Slugs pressed out on a bench press fall through a 30 mm hole into a drawer, which the operator pulls out to the left and empties without tools. Please design its floor, both ends and the grip. Two flat side sheets, 1.5 mm thick, will be welded on to make it oil-tight.

Datum is the hole's axis at bench level. The drawer slides on the steel bench in a cast tunnel 56 mm wide and 50 mm high, whose inner corners have 3 mm radii. The tunnel ends 20 mm to the right of the axis, where the drawer should stop, and its mouth is 135 mm to the left. Outside the mouth, a guard's tab hangs down to 51 mm above the bench.

Slugs measure up to 25 mm across and 40 mm long, and may land upright. Some carry oil. 50 a year.

One strip of 1.5 mm DC01, folded four times, makes back, floor, front and grip. Only the two sides are left to weld.

The strip is 47 mm wide, so with its sides the drawer measures 50 mm. That is the flat width between the tunnel's 3 mm corners, and the back can stop squarely against the end wall. It also leaves 3 mm at each side for a rough casting.

The drawer is 155 mm long, from the tunnel's end to its mouth. The back's inner face lies 18.5 mm past the hole's axis, so a slug clears it by 3.5 mm as it drops.

The ends are 46 mm high. A 40 mm slug standing on the floor reaches 41.5 mm and rides out under the 50 mm roof.

At the front the strip turns outward for 26.5 mm and then down for 12 mm, which leaves a gap of 25 mm for the fingers. Fingers hook behind this edge, 34 mm above the bench, and the grip passes 5 mm under the guard's tab. It is folded first, while the strip is still flat.

Left square as cut, the grip's edges could cut the fingers that pull on them, and so could the back's upper edge. The strip is therefore broken by 0.3 mm on both faces, all round, before it is folded. Along the sides, the outer bevel gives the weld a small groove to fill.

CAD program (FreeCAD, mm):

```python
"""Scrap drawer without its sides. The origin lies on the bench at the back's outer face, 20 mm to the right of the hole's axis."""

import math

import FreeCAD as App
import Part
from FreeCAD import Vector

SHEET = 1.5
BRUSHED = 0.3  # the strip's cut edges are broken by this much, before folding
FRAME_W = 270
BASE_RIB = 64
TUNNEL_W, TUNNEL_WALL, TUNNEL_R = 56, 12, 3  # the tunnel's width, the wall behind its end, and its corner radius
TUNNEL_END = BASE_RIB / 2 - TUNNEL_WALL
DRAWER_W, DRAWER_H, DRAWER_LIP, DRAWER_HOOK = TUNNEL_W - 2 * TUNNEL_R, 46, 25, 12  # catches slugs, pins and oil
DRAWER_L = FRAME_W / 2 + TUNNEL_END


def outline(points):
    """A polygon in the XZ plane; a third number rounds that corner."""
    corners = [Vector(p[0], 0, p[1]) for p in points]
    edges = []
    last = None
    first = None
    for i, p in enumerate(points):
        corner = corners[i]
        start = end = corner
        arc = None
        if len(p) > 2:
            r = p[2]
            before = (corners[i - 1] - corner).normalize()
            after = (corners[(i + 1) % len(corners)] - corner).normalize()
            half = before.getAngle(after) / 2
            start = corner + before * (r / math.tan(half))
            end = corner + after * (r / math.tan(half))
            middle = corner + (before + after).normalize() * (r / math.sin(half) - r)
            arc = Part.Arc(start, middle, end).toShape()
        if last is None:
            first = start
        else:
            edges.append(Part.LineSegment(last, start).toShape())
        if arc:
            edges.append(arc)
        last = end
    edges.append(Part.LineSegment(last, first).toShape())
    return Part.Face(Part.Wire(edges))


def folded(path, t=SHEET):
    """The section of a bent sheet that lies left of the path. Inside radius t."""
    ways = [Vector(b[0] - a[0], 0, b[1] - a[1]).normalize() for a, b in zip(path, path[1:])]
    near, far = [], []
    for p, before, after in zip(path, [ways[0], *ways], [*ways, ways[-1]]):
        step = Vector(-before.z - after.z, 0, before.x + after.x) * (t / (1 + before.dot(after)))
        turn = before.x * after.z - before.z * after.x
        radii = [(), ()] if abs(turn) < 1e-6 else [(2 * t,), (t,)] if turn > 0 else [(t,), (2 * t,)]
        near.append((p[0], p[1], *radii[0]))
        far.append((p[0] + step.x, p[1] + step.z, *radii[1]))
    return outline(near + far[::-1])


def cut_edges(part):
    """The edges along both faces of the sheet. Only its cut sides and ends have edges as short as it is thick."""
    cut = [face for face in part.Faces if any(abs(edge.Length - SHEET) < 0.01 for edge in face.Edges)]
    return [edge for face in cut for edge in face.Edges if abs(edge.Length - SHEET) > 0.01]


pull = -DRAWER_L - DRAWER_LIP
width = DRAWER_W - 2 * SHEET
section = folded([(pull, DRAWER_H - DRAWER_HOOK), (pull, DRAWER_H - SHEET), (-DRAWER_L, DRAWER_H - SHEET), (-DRAWER_L, 0), (0, 0), (0, DRAWER_H)])
section.translate(Vector(0, -width / 2, 0))

strip = section.extrude(Vector(0, width, 0))
result = strip.makeChamfer(BRUSHED, cut_edges(strip))
Part.show(result)
```
